This is the tunnel over a robot vacuum's brush roller. It leads dirt back to the dust box and carries the roller's drive. Sizes in mm; x from the robot's middle, y rearward from the roller's axis, heights from the floor.

- Roller: axis at 20, bristles to radius 21, 142 long. Its idle cap, 13 wide, passes out at x -79; the drive's 14.4 collar enters at x 73.
- Chassis: floor at 14; bosses of 5.8, tips at 22, at (±28, -28.2) and (±50, 28.2), for 2.9 screws. A ramp 51.6 wide, the duct's floor, rises from 22 behind the axis to the lower edge of the bay's notch.
- Drive: two 2.2 screws along x, 19.8 ahead of and 20 above the axis, and 21.3 behind and 41 above; torque 0.1 N m. Its motor, 27.7 across, lies over the tunnel from x 75 to x 35, its middle 12 ahead of and 37.5 above the axis.
- Dust bay: its front wall, 35 to 38 behind the axis, has a notch 48 wide from height 31.5 to the wall's top at 70. Air enters up to 52; above that the notch must be shut.

Suction is 1500 Pa. Make 60,000 a year.

Tunnel, air duct and drive mount are one ABS moulding, because each joint between them would leak air and dust. It opens downward. Only the drive's two screw holes lie across, and each gets a side core.

The arch has a radius of 21.5 mm, half a millimetre over the bristles. Behind it the duct is about 52 mm wide, with its roof at 52 mm, and meets the bay's notch. A thin upright wall on that roof shuts the rest of the notch.

The drive's end wall is 2 mm thick across the tunnel. A fin on it rises to 66 mm to reach the upper screw. The two screws are 46 mm apart, so 0.1 N m loads each with 2.2 N.

Four 10 mm caps fit over the chassis bosses and locate the part before its screws go in. An 8 mm web joins each cap to the arch, to spare the mould knife-thin steel between them. Beside a 5 mm web that steel would still thin to 0.3 mm at the cap's foot; beside this one it keeps 1.6 mm. Arched openings in the ends drop over cap and collar.

CAD program (build123d, mm):

```python
"""Roller housing. Here y runs rearward from the robot's middle; the roller's axis is at y = -38."""

from math import cos, radians, sin, tan
from build123d import *

WALL = 2
DRAFT, DEEP = 1, 0.6  # degrees: usual, and on tall walls
LARGE, SMALL = 2.9, 2.2  # thread-forming screws
CLEAR = {LARGE: 3.3, SMALL: 2.5}
BOSS = {LARGE: 5.8, SMALL: 4.4}
BUSH = (8, 11, 6)
ROLLER_Y = -38
ROLLER_Z = 20
TUNNEL_R, TUNNEL_X, HOUSING_Z, HOUSING_SCREWS = 21.5, (-79, 72.8), 14, [(28, -66.2), (50, -9.8)]
HOUSING_WEB = 8  # joins each screw cap to the vault; the mould's steel beside it is 1.6 thick at the foot
INLET_X, INLET_Z = 24, (32, 52)
DRIVE_SCREWS = [(-19.8, 20), (21.3, 41), (15.6, 11)]
CAP_W = 13
LID_Z = 70
BAY_WALL = 2.8


def rect(x0, x1, y0, y1, r=0):
    with BuildSketch() as sketch:
        with Locations(((x0 + x1) / 2, (y0 + y1) / 2)):
            RectangleRounded(abs(x1 - x0), abs(y1 - y0), r) if r else Rectangle(abs(x1 - x0), abs(y1 - y0))
    return sketch.face()


def disc(d, x=0, y=0):
    return Pos(x, y) * Face(Wire.make_circle(d / 2))


def discs(d, places):
    return [disc(d, x, y) for x, y in places]


def outline(points):
    """A closed outline; a point with a third item lies on an arc between its neighbours."""
    edges, count = [], len(points)
    for k, a in enumerate(points):
        b, c = points[(k + 1) % count], points[(k + 2) % count]
        if len(a) == 2:
            edges.append(Edge.make_line(a, b) if len(b) == 2 else Edge.make_three_point_arc(a, b[:2], c))
    face = Face(Wire(edges))
    return face if face.normal_at().Z > 0 else -face


def both(points):
    """The points and their mirror images across x = 0, in order round an outline."""
    return [*points, *[(-p[0], *p[1:]) for p in reversed(points)]]


def polar(r, angle, x=0, y=0):
    return (x + r * cos(radians(angle)), y + r * sin(radians(angle)))


def arch(y, z, r, foot):
    """A round-topped section across x whose legs spread by the draft."""
    top = [polar(r, DRAFT, y, z), (y, z + r, "arc"), polar(r, 180 - DRAFT, y, z)]
    half = r / cos(radians(DRAFT)) + (z - foot) * tan(radians(DRAFT))
    return outline([(y + half, foot), *top, (y - half, foot)])


def taper(face, z0, z1, draft=DRAFT):
    """An extrusion that has the sketch's size at z0 and narrows toward z1 by the draft."""
    solid = Solid.extrude(Pos(0, 0, z0) * face, (0, 0, z1 - z0))
    walls = [f for f in solid.faces() if abs(f.center().Z - (z0 + z1) / 2) < 1e-4]
    return solid.draft(walls, Plane((0, 0, z0), z_dir=(0, 0, z1 - z0)), draft) if draft else solid


def pad(faces, z0, z1, draft=DRAFT, mode=Mode.ADD):
    add([taper(f, z0, z1, draft) for f in (faces if isinstance(faces, list) else [faces])], mode=mode)


def pocket(faces, z0, z1, draft=DRAFT):
    pad(faces, z0, z1, draft, Mode.SUBTRACT)


def across(face, x0, x1):
    """A section drawn in (y, z), extruded along x."""
    return Solid.extrude(Plane.YZ.offset(x0) * face, (x1 - x0, 0, 0))


def roller_tunnel():
    """The roller housing before its end wall is cored"""
    (x0, x1), roof = TUNNEL_X, INLET_Z[1]
    vault = lambda more: across(arch(ROLLER_Y, ROLLER_Z, TUNNEL_R + more, HOUSING_Z), -90, 90) & taper(rect(x0 - more, x1 + more, -80, 0), HOUSING_Z, 60, DEEP)
    caps = both(HOUSING_SCREWS)
    with BuildPart() as part:
        add(vault(WALL))
        pad(rect(x1 - 1, x1 + WALL, ROLLER_Y - TUNNEL_R - 1.8, ROLLER_Y + TUNNEL_R + 1.8), HOUSING_Z, 43, DEEP)
        pad(rect(x1 - 1, x1 + WALL, ROLLER_Y + 8, ROLLER_Y + TUNNEL_R + 3.2), HOUSING_Z, 66, DEEP)
        pad(rect(-INLET_X - 4.2, INLET_X + 4.2, ROLLER_Y - 2, -BAY_WALL - 0.1), HOUSING_Z, roof + WALL, DEEP)
        pad(discs(10, caps) + [rect(x - HOUSING_WEB / 2, x + HOUSING_WEB / 2, y, ROLLER_Y) for x, y in caps], HOUSING_Z, 24)
        add(vault(0), mode=Mode.SUBTRACT)
        pocket(rect(-INLET_X - 2.2, INLET_X + 2.2, ROLLER_Y, 5), HOUSING_Z, roof, DEEP)
        pad(rect(-INLET_X, INLET_X, -4.2, -0.6), roof, roof + WALL - 0.2)
        pad(rect(-INLET_X + 0.1, INLET_X - 0.1, -2.6, -0.62), roof + 1, LID_Z - 0.1, DEEP)
        pocket(discs(BOSS[LARGE] + 0.3, caps), 22, HOUSING_Z, -DRAFT)
        pocket(discs(CLEAR[LARGE], caps), 21, 25, 0)
        add(across(arch(ROLLER_Y, ROLLER_Z, CAP_W / 2 + 0.05, HOUSING_Z - 1), x0 - 5, x0 + 2), mode=Mode.SUBTRACT)
        add(across(arch(ROLLER_Y, ROLLER_Z, BUSH[1] / 2 + 1.8, HOUSING_Z - 1), x1 - 2, x1 + 5), mode=Mode.SUBTRACT)
    return part.part


def drive_screw_holes():
    return [across(disc(CLEAR[SMALL], ROLLER_Y + u, ROLLER_Z + v), TUNNEL_X[1] - 1.5, 130) for u, v in DRIVE_SCREWS[:2]]


with BuildPart() as part:
    add(roller_tunnel())
    add(drive_screw_holes(), mode=Mode.SUBTRACT)

result = part.part
```
